We need a cover, 400 a year, that closes the motor mount of a drone from below and carries the speed controller. The datum is the motor's axis, at the flat underside of the mount. The mount reaches 31 mm inboard, 28 mm outboard and 29 mm to each side. A collar of 21 mm diameter starts 24 mm inboard and runs on along the arm, its axis 4 mm above the datum. Four M3 screws come down 8 mm below the datum, 26 mm inboard at 15 mm each side and 18 mm outboard at 24 mm each side; each outer one carries about 6 N of thrust. The controller measures 26 mm along the arm, 38 mm across and 8 mm high, is taped down with its centre 6 mm outboard, and needs cooling air. Its socket for the motor's plug stands 5.2 mm higher still, in the mount's open middle. Rain that gets in must get out.

The controller's 8 mm, a 2 mm floor and 1 mm of air make the cover 11 mm deep. It follows the mount's outline, with walls of 2.5 mm and an inboard end that is solid for 9 mm, round the collar and the inner screws, and is printed in PA12 powder, which needs no tooling for a bosses-and-slots shape like this.

Each screw ends in a brass insert melted into a boss. The holes are 9 mm deep, so the screw's tip, 8 mm down, never touches the bottom, and 2 mm of floor remains under it.

Three slots of 13 x 2.5 mm go through the floor, two inboard and one outboard of the controller, so the tape and the board don't block them. They let out both air and water. Where the collar enters, the wall is cut to a 10.7 mm radius about the arm's axis, 0.2 mm clear of it. The lower outside edge is rounded by 1.2 mm.

CAD program (CadQuery, mm):

```python
"""Mount cover."""

import cadquery as cq

INSERT_D = 4
INSERT_HOLE = 9
BOX_HALF = ((-31, 19.5), (-20, 20), (12, 29), (23, 29), (23.5, 13), (28, 8))
BOX_CORNER, BOX_WALL = 4, 2
BOX_SCREWS = ((-26, 15), (18, 24))
OUTLET = (13, 2.5)
OUTLETS = (-17, -12, 22)
MOUNT_SEAM = -4
MOUNT_BOTTOM = -15
COLLAR_D, COLLAR_FROM, COLLAR_TO = 21, -58, -24
SLIDE = 0.2  # clearance round the collar, on the radius


def both_sides(points):
    """A half outline and its mirror image in the x axis, in order."""
    return [*points, *((x, -y) for x, y in reversed(points))]


def box_outline():
    points = [cq.Vector(x, y, 0) for x, y in both_sides(BOX_HALF)[::-1]]
    outline = cq.Wire.makePolygon(points, close=True)
    outline = outline.fillet2D(BOX_CORNER, outline.Vertices())
    return cq.Workplane("XY").add(outline).toPending()


def box_room(height):
    """Inside the walls, less the four screw bosses and the solid inboard end."""
    inner = box_outline().offset2D(-(BOX_WALL + 0.5)).extrude(-height)
    bosses = (
        cq.Workplane("XY")
        .pushPoints(both_sides(BOX_SCREWS))
        .circle(INSERT_D + 0.3)
        .extrude(-height)
    )
    inboard = (
        cq.Workplane("XY")
        .center(COLLAR_TO + 2 - 10, 0)
        .rect(20, 60)
        .extrude(-height)
    )
    return inner.cut(bosses).cut(inboard)


depth = MOUNT_SEAM - MOUNT_BOTTOM
cover = box_outline().extrude(-depth).faces("<Z").edges().fillet(1.2)
cover = cover.cut(box_room(depth - BOX_WALL))

collar = (
    cq.Workplane("YZ", origin=(COLLAR_FROM, 0, -MOUNT_SEAM))
    .circle(COLLAR_D / 2 + SLIDE)
    .extrude(COLLAR_TO - COLLAR_FROM + 3)
)
inserts = (
    cq.Workplane("XY")
    .pushPoints(both_sides(BOX_SCREWS))
    .circle(INSERT_D / 2)
    .extrude(-INSERT_HOLE)
)
outlets = (  # air outlets and drains
    cq.Workplane("XY", origin=(0, 0, -depth))
    .pushPoints([(x, 0) for x in OUTLETS])
    .slot2D(*OUTLET, 90)
    .extrude(BOX_WALL)
)

result = cover.cut(collar).cut(inserts).cut(outlets)
```
